The front of a small press must be closed by a fixed, clear guard. Datum: middle of the station, top of the deck, front face of the posts.

The guard stands on the deck. Slots for M8 run up the posts at x ±420 and along a roof rail at 870 up. Room ends at x ±475 and 940 up. A loading tunnel comes through at the bottom: its outer walls are at x ±266, its roof is 177 up and the roof's screw heads reach 182. Two ears on the roof stand 3 behind the guard, at x ±266 to ±286. It must come off forward with the tunnel in place.

Grippers move 51 behind. Someone may lean on it with 100 N. The frame is aluminium, and temperature varies by 20 K. Above the tunnel, gaps up to 6 are safe. Four a year.

Polycarbonate, 8 thick, is clear and doesn't shatter. The pane is 880 x 890 and is routed flat in one piece.

A notch 532.8 wide and 183 high straddles the tunnel. It has 0.4 at each wall, so the tunnel centres the pane, and 1 over the screw heads, so it lifts off forward. The gap above the roof is 6. Corners have a 4 mm radius against cracks.

Eight holes, three at each post and two at the rail, hold it. Polycarbonate grows more than aluminium: 42e-6 x 870 x 20 = 0.7 at the top. Holes of 10.5 round M8 screws allow 1.25 each way, so the pane never pulls on its screws.

The notch's free edges are its weak place. With the ears behind them I estimate 11 to 13 of bending under 100 N, still to be tested, against 51 to the grippers.

CAD program (CadQuery, mm):

```python
"""Front pane. Stands on the deck, before the front posts and the roof rail, and is centred by the tunnel's walls; y runs up from the deck."""

import cadquery as cq

SIDES = (-1, 1)
GRID = 40
X_PRESS = 440
Z_TOP = 1950
Z_ROOF = Z_TOP - GRID
Z_DECK = 1000
DECK_T = 20
FIXTURE = (500, 630, 15)
TUNNEL_T = 12
TUNNEL_GAP = 4
X_TUNNEL, Z_TUNNEL = FIXTURE[0] / 2 + TUNNEL_GAP, 1185  # the tunnel's inside: half its width, and its top's height over the floor
FRONT_PANE_T, FRONT_PANE_PLAY, FRONT_PANE_HEADROOM = 8, 0.4, 6  # it comes off over the tunnel's screw heads
FRONT_PANE_HOLE = 10.5
PANE_POST_BOLTS = [(s * (X_PRESS - GRID / 2), z) for s in SIDES for z in (1060, 1420, 1780)]
PANE_RAIL_BOLTS = [(s * 200, Z_ROOF - GRID / 2) for s in SIDES]

foot, half, top = Z_DECK + DECK_T, X_TUNNEL + TUNNEL_T + FRONT_PANE_PLAY, Z_TUNNEL + TUNNEL_T + FRONT_PANE_HEADROOM

tunnel = cq.Workplane("XY").box(2 * half, top - foot, FRONT_PANE_T, centered=(True, False, False))

result = (
    cq.Workplane("XY")
    .box(2 * X_PRESS, Z_ROOF - foot, FRONT_PANE_T, centered=(True, False, False))
    .cut(tunnel)
    .edges("|Z")
    .fillet(4)
    .faces(">Z")
    .workplane(origin=(0, 0, 0))
    .pushPoints([(x, z - foot) for x, z in PANE_POST_BOLTS + PANE_RAIL_BOLTS])
    .hole(FRONT_PANE_HOLE)
)
```
